- Steadies a folded robot's wrist on its shoulder during transport, and is then taken off.
- Datum: an M8 thread in a level seat on top of the shoulder.
- Upper end: an M6 thread in the underside of the wrist, 131.7 mm further forward and 164.9 mm higher, in the same upright plane. That face slopes down toward the front by 20°.
- A small plate that must not be touched begins 18 mm to the right of the datum.
- It must come off toward the left, with its two screws only slackened.
- Load: up to 200 N downward from the wrist, should the elbow's brake give way. The brake takes the bumps.
- Covered truck, then a store room.
- Yearly need: 800.

Two faces at different heights and angles can be joined by one strip with two bends. This one is S235, 4 mm thick, laser cut flat with its slots, bent and painted.

From the level foot it bends up by 63.5°, and then back by 83.5°, so that its head lies flat against the sloping wrist. The inner radius is 5 mm. Each bend's corner is 24 mm from its screw, which leaves room for the head and a key, and each end runs 14 mm past the screw.

The strip is 30 mm wide and so stays 3 mm clear of the plate on its right. With both ends clamped, 200 N over 132 mm bends it by about 13 N m. On a modulus of 80 mm³ that is 165 MPa, against a yield of 235. The slotted ends lie flat against their seats, which take most of that bending before it reaches the slots.

The slots, 9 mm for M8 and 6.6 mm for M6, open to the right edge, so the brace slides off to the left.

The part in FreeCAD (millimetres):

```python
"""Wrist brace."""

import math

import FreeCAD as App
import Part
from FreeCAD import Vector

SHOULDER_HEIGHT, SHOULDER_OFFSET = 450, 180
UPPER_ARM = 708
ELBOW_OFFSET = 120
FOREARM = 860
POSE = {"J1": 0, "J2": -50, "J3": 70, "J4": 0, "J5": 70, "J6": 0}
MOUNT_THICKNESS = 25


def place_at(x, y, z, tilt=0):
    """A placement at this point, turned about x."""
    return App.Placement(Vector(x, y, z), App.Rotation(Vector(1, 0, 0), tilt))


BASE = place_at(0, 0, MOUNT_THICKNESS)  # the mounting face
SHOULDER = BASE * place_at(0, -SHOULDER_OFFSET, SHOULDER_HEIGHT, POSE["J2"])  # z along the upper arm
ELBOW = SHOULDER * place_at(0, 0, UPPER_ARM, POSE["J3"])  # -y along the forearm
FORE = ELBOW * place_at(0, 0, ELBOW_OFFSET)
WRIST = FORE * place_at(0, -FOREARM, 0)
CLEAR = {3: 3.4, 4: 4.5, 5: 5.5, 6: 6.6, 8: 9, 10: 11, 16: 18}


def polar(r, degrees):
    """A vector in the side view, from +y toward +z."""
    return Vector(0, r * math.cos(math.radians(degrees)), r * math.sin(math.radians(degrees)))


BARREL_R = 112
J2_AT = (-SHOULDER_OFFSET, SHOULDER_HEIGHT)
BRACE_X, BRACE_SEAT = -10, SHOULDER_HEIGHT + BARREL_R + 1
WRIST_R = 52
WRIST_BRACE = (BRACE_X, 166, -WRIST_R - 4)


def bent_strip(legs, angles, thickness, radius, width, start):
    """A strip along +y from start: straight legs, with a bend toward +z (or away, if negative) between each two."""
    at, aim = Vector(-width / 2, start, thickness / 2), 0
    middle_r = radius + thickness / 2
    under, over = [], []
    first = Part.LineSegment(at + polar(thickness / 2, 90), at + polar(thickness / 2, -90)).toShape()
    for leg, angle in zip(legs, [*angles, 0]):
        end = at + polar(leg, aim)
        for rim, lean in ((under, -90), (over, 90)):
            offset = polar(thickness / 2, aim + lean)
            rim.append(Part.LineSegment(at + offset, end + offset).toShape())
        at = end
        if angle:
            side = math.copysign(90, angle)
            centre = at + polar(middle_r, aim + side)
            inner, outer = (over, under) if angle > 0 else (under, over)
            for rim, r in ((inner, radius), (outer, radius + thickness)):
                arc = [centre + polar(r, aim - side + angle * f) for f in (0, 0.5, 1)]
                rim.append(Part.Arc(*arc).toShape())
            at = centre + polar(middle_r, aim - side + angle)
            aim += angle
    last = Part.LineSegment(at + polar(thickness / 2, aim - 90), at + polar(thickness / 2, aim + 90)).toShape()
    outline = Part.Wire([first, *under, last, *reversed(over)])
    return Part.Face(outline).extrude(Vector(width, 0, 0))


def leg_end(legs, angles, thickness, radius, start, back):
    """The underside of a bent strip's last leg, this far back from its end."""
    place = place_at(0, start, 0)
    for leg, angle in zip(legs, angles):
        lift = radius + thickness if angle > 0 else -radius
        place = place * place_at(0, leg, lift, angle) * place_at(0, 0, -lift)
    return place * place_at(0, legs[-1] - back, 0)


def open_slot(length, screw, depth):
    """A brace slides off its slackened screws through these."""
    r = CLEAR[screw] / 2
    end = Part.Arc(Vector(0, r, -depth), Vector(-r, 0, -depth), Vector(0, -r, -depth)).toShape()
    sides = Part.makePolygon([
        Vector(0, -r, -depth),
        Vector(length, -r, -depth),
        Vector(length, r, -depth),
        Vector(0, r, -depth),
    ])
    return Part.Face(Part.Wire([end, *sides.Edges])).extrude(Vector(0, 0, 2 * depth))


BRACE_SHEET, BRACE_WIDTH, BRACE_BEND, BRACE_TOE, BRACE_HEEL = 4, 30, 5, 14, 24


def brace_sizes():
    """Legs and bends of the wrist brace, which lies on the shoulder and under the wrist; its y is the robot's -y."""
    top = (BASE.inverse() * WRIST * place_at(*WRIST_BRACE)).Base
    tilt = -(POSE["J2"] + POSE["J3"])
    a = Vector(0, BRACE_HEEL, BRACE_SHEET / 2)
    b = Vector(0, J2_AT[0] - top.y, top.z - BRACE_SEAT) + polar(BRACE_SHEET / 2, tilt - 90) - polar(BRACE_HEEL, tilt)
    rise = math.degrees(math.atan2(b.z - a.z, b.y - a.y))
    cuts = [(BRACE_BEND + BRACE_SHEET / 2) * math.tan(math.radians(abs(t)) / 2) for t in (rise, tilt - rise)]
    return dict(
        legs=(BRACE_TOE + BRACE_HEEL - cuts[0], (b - a).Length - sum(cuts), BRACE_TOE + BRACE_HEEL - cuts[1]),
        angles=(rise, tilt - rise),
        thickness=BRACE_SHEET,
        radius=BRACE_BEND,
        start=-BRACE_TOE,
    )


BRACE_HEAD = leg_end(**brace_sizes(), back=BRACE_TOE)


def make_wrist_brace():
    """Ties the wrist to the shoulder for shipping."""
    piece = bent_strip(**brace_sizes(), width=BRACE_WIDTH)
    for place, screw in ((App.Placement(), 8), (BRACE_HEAD, 6)):
        slot = open_slot(BRACE_WIDTH, screw, BRACE_SHEET + 1)
        piece = piece.cut(slot.transformed(place.toMatrix()))
    return piece


result = make_wrist_brace()
Part.show(result)
```
